Nose cover and bumper of a delivery robot; 2,000 a year. Datum: wheel axis (x forward), centre line (y), floor (z), mm.
- Slides 3 back on four fixed 5.5 shoulders at x = -21, y = ±205 to ±208, z = 52 and 198. A rear cover laps outside it there.
- A spring, 7.4 inside, pushes it forward with 12 N from x = 224, z = 141; it is 16 long at rest.
- A switching strip follows the deck's edge: front at x = 234.5, z = 150 to 154, round corners centred at (170, ±136). Touch it after 1, squeeze it 2.
- A base plate's underside, z = 32, ends at x = 230 and must hold the nose down. The deck's top, z = 154, ends there too and must carry the nose.
- Openings: lidar at x = 167, head 64 across, z = 178 to 207, 240 degree view; camera eyes, 10 across, y = -36, -12, 36, z = 168; charging contacts, 16 across, z = 94 and 124; eyes and contacts are fixed and end at x = 239; three fixed sonar pairs, 14 across, 28 apart, z = 244, one ahead with its faces at x = 238.5 and two 22 degrees outward, their faces centred at (229.3, ±160); two corner lights at z = 167.

A wrap-round shell with this many openings, 2,000 times a year, suits one moulding. PC-ABS takes knocks. The tool opens forward, so walls are 3 mm with 0.6 degrees of draft, and the sides widen toward the rear.

The rear edge thins to an 18 mm tongue under the rear cover. Its four slots, 8.5 × 5.8 mm, leave the 5.5 mm shoulders exactly 3 mm of travel, and their ends are the stops. Side cores form them.

Eight ribs face the strip, 1 mm off at rest: two in front, six in and beside the corners, so that an oblique touch also switches. A push at one corner turns the skirt about the far shoulders: by the time its wall reaches a camera eye, the nose has swung 1.1 mm sideways, and a full turn swings it 1.9 mm. An 11 mm camera hole would leave 0.5 mm, and the skirt could catch there with the strip barely squeezed. So the camera holes are 15 mm, the contact holes 21 mm and all sonar holes 19 mm, each 5 mm wider than what it clears. Such a push squeezes the strip by only 1.4 mm, not 2, before that side meets its stops; without the two ribs at y = ±130 it would be 0.9 mm. The strip's designer is asked for one that switches within 1.4 mm: with one that needs the full 2, a push at a corner may not switch. A 6.8 mm spigot centres the spring. A tapered tab slides under the base plate, and the two front ribs slide on the deck.

The lidar slot is 29 mm high at the nose. Its back wall sweeps back 30.5 degrees each side, which opens 241 degrees. Contact and corner sonar holes are drilled afterwards; the sprue sits where one contact hole goes. The lights get stepped openings, so lenses can be bonded from outside.

The part in FreeCAD (millimetres):

```python
"""Front skirt, in the brief's axes but drawn pushed home, with its nose at x = 240. At rest it stands BUMPER_TRAVEL further forward."""

import math
import FreeCAD as App
import Part
from FreeCAD import Vector

CORNER_X, CORNER_Y = 170, 136  # centres of the four plan corners
SHELL_R = 70
SHELL_X = CORNER_X + SHELL_R
WALL, RIB_T = 3, 1.8  # of all mouldings
DRAFT = math.tan(math.radians(0.6))
SKIRT_Z0, SKIRT_Z1 = 29, 265
SKIRT_TUCK, SKIRT_TUCK_H, SKIRT_TUCK_R = 4, 16, 24  # the lower edge turns in
SEAM_X = -12
SEAM_FLARE = 2
LAP, LAP_PLAY = 18, 0.1
SKIRT_SCREW_X, SKIRT_SCREW_Z = -21, (52, 198)
SKIRT_PIN_D = 5.5
SKIRT_HOLE = 5.8
BUMPER_TRAVEL = 3  # the front skirt is the bumper: it slides on four fixed shoulders, SKIRT_PIN_D across, and a spring holds it this far forward
SKIRT_TAB_X, SKIRT_TAB_W, SKIRT_PLAY = 212, 70, 0.3  # a tab slides under the bottom plate
SKIRT_RIB_Y, SKIRT_RIB_H, SKIRT_RIB_LAP = 60, 26, 9  # two ribs face the deck's edge and lap over it
SLOT_Z0, SLOT_Z1, SLOT_APEX_X, SLOT_SWEEP = 186, 215, 160, 30.5  # lidar slot, with a V-shaped back wall
LAMP_Z, LAMP_H, LAMP_Y, LAMP_REACH, LAMP_END_X = 167, 20, 77, 160, 178  # each light runs from LAMP_Y round its corner
LENS_SEAT = 1.7
LENS_LEDGE = 2.5
SONAR_D = 14
SONAR_PITCH = 28
SONAR_FRONT_Z = 244
SONAR_TURN = 22
CAMERA_Z, CAMERA_EYES, CAMERA_EYE_D = 168, (-36, -12, 36), 10
CONTACT_Z = (94, 124)
CONTACT_D = 16
HEIGHT = 980
PLATE_Z = 32
PLATE_R = 60
PLATE_END = CORNER_X + PLATE_R
DECK_Z, DECK_T = 151, 3
DECK_TOP = DECK_Z + DECK_T
SIDES = (1, -1)  # left, right
LIDAR_X = 167
LIDAR_D = 64
BUMPER_DEPTH = 4.5
BUMPER_GAP, BUMPER_RIB_Y, BUMPER_RIB_L = 1, (130, 160, 185), 12  # eight ribs press the switching strip; these six stand in and beside the corners
NOSE_PLAY = 5  # holes are this much wider than the fixed eyes and contacts: a push at one corner swings the nose 1.9 sideways
BUMPER_SPRING_Z = 141
BUMPER_SPIGOT_D, BUMPER_SPIGOT_BORE, BUMPER_SPIGOT_L = 6.8, 3.6, 5
GUARD_Y = CORNER_Y + SHELL_R - WALL
X, Y, Z = Vector(1, 0, 0), Vector(0, 1, 0), Vector(0, 0, 1)
FAR = 600  # length of a cut that goes through everything


def bore(points, way, d, depth):
    """Flat-bottomed holes from each point along way."""
    return [Part.makeCylinder(d / 2, depth, p, way) for p in points]


def outline(*corners):
    """A closed outline; a third number rounds that corner."""
    points = [Vector(c[0], c[1], 0) for c in corners]
    count = len(points)
    turns = []
    for i, c in enumerate(corners):
        p = points[i]
        if len(c) == 3:
            radius = c[2]
            a = (points[i - 1] - p).normalize()
            b = (points[(i + 1) % count] - p).normalize()
            half = a.getAngle(b) / 2
            reach = radius / math.tan(half)
            middle = p + (a + b).normalize() * (radius / math.sin(half) - radius)
            turns.append((p + a * reach, middle, p + b * reach))
        else:
            turns.append((p,))
    edges = []
    for i, turn in enumerate(turns):
        if len(turn) == 3:
            edges.append(Part.Arc(*turn).toShape())
        edges.append(Part.LineSegment(turn[-1], turns[(i + 1) % count][0]).toShape())
    return Part.Face(Part.Wire(edges))


def slot_wire(a, b, up):
    """A slot round the centres a and b; up reaches from a centre to a long side."""
    out = (b - a).normalize() * up.Length
    return Part.Wire([
        Part.LineSegment(a + up, b + up).toShape(),
        Part.Arc(b + up, b + out, b - up).toShape(),
        Part.LineSegment(b - up, a - up).toShape(),
        Part.Arc(a - up, a - out, a + up).toShape(),
    ])


def prism(radius, z0, z1):
    """The robot's plan at a corner radius: all such plans are parallel."""
    x, y = CORNER_X + radius, CORNER_Y + radius
    face = outline((-x, -y, radius), (x, -y, radius), (x, y, radius), (-x, y, radius))
    return face.translated(Z * z0).extrude(Z * (z1 - z0))


def across(*corners):
    """An outline seen from the side, carried right across the robot."""
    points = [Vector(x, -FAR / 2, z) for x, z in corners]
    return Part.Face(Part.makePolygon(points + points[:1])).extrude(Y * FAR)


def ribs(wall_x, places, *corners):
    """Upright ribs of one side view at several y. They thin out from the wall by the draft."""
    reach = max(abs(c[0] - wall_x) for c in corners) + 1
    half = [(-reach, RIB_T / 2 - DRAFT * reach), (0, RIB_T / 2), (reach, RIB_T / 2 - DRAFT * reach)]
    section = outline(*half, *[(x, -y) for x, y in half[::-1]])
    view = across(*corners)
    return [section.translated(Vector(wall_x, y, 0)).extrude(Z * HEIGHT).common(view) for y in places]


def skirt_side(x):
    """Half the width of a skirt at x."""
    return CORNER_Y + SHELL_R + SEAM_FLARE * (CORNER_X - x) / (CORNER_X - SEAM_X)


def skirt_body(start, inset=0):
    """The solid form of a skirt from x = start, smaller all round by inset."""
    nose, bottom = SHELL_X - inset, SKIRT_Z0 - 3
    wide, narrow = skirt_side(start) - inset, skirt_side(nose) - inset
    face = outline((start, -wide), (nose, -narrow, SHELL_R - inset), (nose, narrow, SHELL_R - inset), (start, wide))
    body = face.translated(Z * bottom).extrude(Z * (SKIRT_Z1 + 5 - bottom))
    sole = [e for e in body.Edges if e.BoundBox.ZMax < bottom + 0.1 and e.CenterOfMass.x > start + 0.1]
    body = body.makeChamfer(SKIRT_TUCK_H, SKIRT_TUCK, sole)  # up the wall, then along the sole
    bend = [e for e in body.Edges if abs(e.CenterOfMass.z - bottom - SKIRT_TUCK_H) < 0.1]
    return body.makeFillet(SKIRT_TUCK_R - inset, bend)


def wedge(z0, z1, start, way):
    """A level layer from z0 to z1 at the nose, which opens (way 1) or closes (way -1) toward the seam by the draft."""
    end = SHELL_X + 10
    rise = [way * DRAFT * (SHELL_X - x) for x in (start, end)]
    return across((start, z0 - rise[0]), (end, z0 - rise[1]), (end, z1 + rise[1]), (start, z1 + rise[0]))


def lidar_slot(grow=0):
    sweep, side = math.radians(SLOT_SWEEP), SHELL_X
    apex = SLOT_APEX_X - grow / math.cos(sweep)
    back = apex - side * math.tan(sweep)
    slot = outline((apex, 0), (back, -side), (FAR, -side), (FAR, side), (back, side)).extrude(Z * SKIRT_Z1)
    return slot.common(wedge(SLOT_Z0 - grow, SLOT_Z1 + grow, 0, -1))


def lamp_window(inset, side=1):
    """The outline of a corner light, smaller by inset, drawn along x with draft."""
    front = SHELL_X + 2
    wires = []
    for x in (front, LAMP_END_X + inset):
        radius = LAMP_H / 2 - inset - math.tan(math.radians(1)) * (front - x)
        near = Vector(x, side * (LAMP_Y + LAMP_H / 2), LAMP_Z)
        far = Vector(x, side * (LAMP_Y + LAMP_REACH - LAMP_H / 2), LAMP_Z)
        wires.append(slot_wire(near, far, Z * radius))
    return Part.makeLoft(wires, True, True)


def lamp_rebates():
    """Both stepped openings of a skirt, in which the lenses are bonded."""
    core = skirt_body(0, LENS_SEAT)
    rebates = []
    for side in SIDES:
        rebates.append(lamp_window(0, side).cut(core))
        rebates.append(lamp_window(LENS_LEDGE, side))
    return rebates


def skirt_tab():
    """Thinner toward its tip, so that it finds its way under the bottom plate."""
    top = PLATE_Z - SKIRT_PLAY
    tab = outline((SKIRT_TAB_X, -SKIRT_TAB_W / 2, 5), (SHELL_X, -SKIRT_TAB_W / 2 - 4), (SHELL_X, SKIRT_TAB_W / 2 + 4), (SKIRT_TAB_X, SKIRT_TAB_W / 2, 5)).extrude(Z * PLATE_Z)
    return tab.common(across((SKIRT_TAB_X, 0), (SHELL_X, 0), (SHELL_X, top), (SKIRT_TAB_X, top - 1)))


def skirt_shell(start, edge):
    """The wall, a sunk pocket, the light rebates, the tab under the bottom plate and the ribs, which face the deck at x = edge."""
    root, lap, tip = SHELL_X - WALL + 0.5, DECK_TOP + LAP_PLAY, PLATE_END - SKIRT_RIB_LAP
    nose = [(tip + 2, lap + DRAFT * (edge - tip)), (tip, lap + 1), (tip, lap + 4)]
    hollow = skirt_body(start - 1, WALL).cut(lidar_slot(WALL)).cut(skirt_tab())
    shell = skirt_body(start).cut(hollow)
    shell = shell.common(wedge(SKIRT_Z0, SKIRT_Z1, start - 1, 1))
    for rib in ribs(root, [j * SKIRT_RIB_Y for j in SIDES], (root, lap - SKIRT_RIB_H / 2), (edge, DECK_Z - 2), (edge, lap), *nose, (root, lap + SKIRT_RIB_H / 2)):
        shell = shell.fuse(rib)
    shell = shell.removeSplitter()
    for opening in (lidar_slot(), *lamp_rebates()):
        shell = shell.cut(opening)
    return shell


def bumper_slots():
    """In the front skirt's tongue, from its inner face outward. Their ends stop the bumper both ways"""
    x = SKIRT_SCREW_X - BUMPER_TRAVEL / 2
    half = (SKIRT_PIN_D + BUMPER_TRAVEL - SKIRT_HOLE) / 2
    slots = []
    for j in SIDES:
        for z in SKIRT_SCREW_Z:
            middle = Vector(x, j * GUARD_Y, z)
            wire = slot_wire(middle - X * half, middle + X * half, Z * (SKIRT_HOLE / 2))
            slots.append(Part.Face(wire).extrude(Y * (j * FAR / 4)))
    return slots


def bumper_ribs():
    """In and beside the front skirt's corners, under the lights. Their ends follow the strip"""
    strip = prism(PLATE_R + BUMPER_DEPTH + BUMPER_GAP, 0, SKIRT_Z1).translated(X * -BUMPER_TRAVEL)
    body = []
    for y in BUMPER_RIB_Y:
        root = CORNER_X + math.sqrt((SHELL_R - WALL / 2) ** 2 - (y - CORNER_Y) ** 2)
        tip = root - BUMPER_RIB_L
        body += ribs(root, [j * y for j in SIDES], (root, DECK_TOP - SKIRT_RIB_H / 2), (tip, DECK_Z - 2), (tip, DECK_TOP + 1), (root, DECK_TOP + 2))
    return [rib.cut(strip) for rib in body]


CORNER_SONAR_HOLES = [
    App.Placement(Vector(CORNER_X - BUMPER_TRAVEL / 2, j * CORNER_Y, SONAR_FRONT_Z), App.Rotation(Z, j * SONAR_TURN)) for j in SIDES
]  # in the skirt: true at half the bumper's travel

skirt = skirt_shell(SEAM_X - LAP, PLATE_END + BUMPER_DEPTH + BUMPER_GAP - BUMPER_TRAVEL)
for rib in bumper_ribs():
    skirt = skirt.fuse(rib)

# the spring's spigot
foot = Vector(SHELL_X - WALL, 0, BUMPER_SPRING_Z)
spigot = Part.makeCone(BUMPER_SPIGOT_D / 2, BUMPER_SPIGOT_D / 2 - 0.2, BUMPER_SPIGOT_L, foot, X * -1)
spigot = spigot.cut(Part.makeCone(BUMPER_SPIGOT_BORE / 2, BUMPER_SPIGOT_BORE / 2 + 0.1, BUMPER_SPIGOT_L, foot, X * -1))
skirt = skirt.fuse(spigot).removeSplitter()

# the lidar's head rises through the slot's floor
r = LIDAR_D / 2 + 2
head = outline((LIDAR_X - 60, -r - 2), (LIDAR_X + r, -r, r - 1), (LIDAR_X + r, r, r - 1), (LIDAR_X - 60, r + 2))
head = head.translated(Z * DECK_TOP).extrude(Z * (SLOT_Z1 - DECK_TOP))
head = head.common(wedge(DECK_Z, SLOT_Z1 - 2, 0, 1)).common(wedge(DECK_Z, SLOT_Z1, 0, -1))
cuts = [head]

# the inner tongue of the lap
y = skirt_side(SEAM_X) - WALL / 2
for j in SIDES:
    cuts.append(outline((SEAM_X, j * y), (SEAM_X - LAP, j * (y - DRAFT * LAP)), (SEAM_X - LAP, j * (y + 5)), (SEAM_X, j * (y + 5))).extrude(Z * FAR))

cuts += bumper_slots()
cuts += bore([Vector(SHELL_X, j * SONAR_PITCH / 2, SONAR_FRONT_Z) for j in SIDES], X * -1, SONAR_D + NOSE_PLAY, 2 * WALL)
cuts += bore([Vector(SHELL_X, y, CAMERA_Z) for y in CAMERA_EYES], X * -1, CAMERA_EYE_D + NOSE_PLAY, WALL)
cuts += bore([Vector(SHELL_X, 0, z) for z in CONTACT_Z], X * -1, CONTACT_D + NOSE_PLAY, WALL)
for place in CORNER_SONAR_HOLES:
    eyes = [place.multVec(Vector(SHELL_R - 3 * WALL, j * SONAR_PITCH / 2, 0)) for j in SIDES]
    cuts += bore(eyes, place.Rotation.multVec(X), SONAR_D + NOSE_PLAY, 15)

for tool in cuts:
    skirt = skirt.cut(tool)

result = skirt.removeSplitter()
Part.show(result)
```
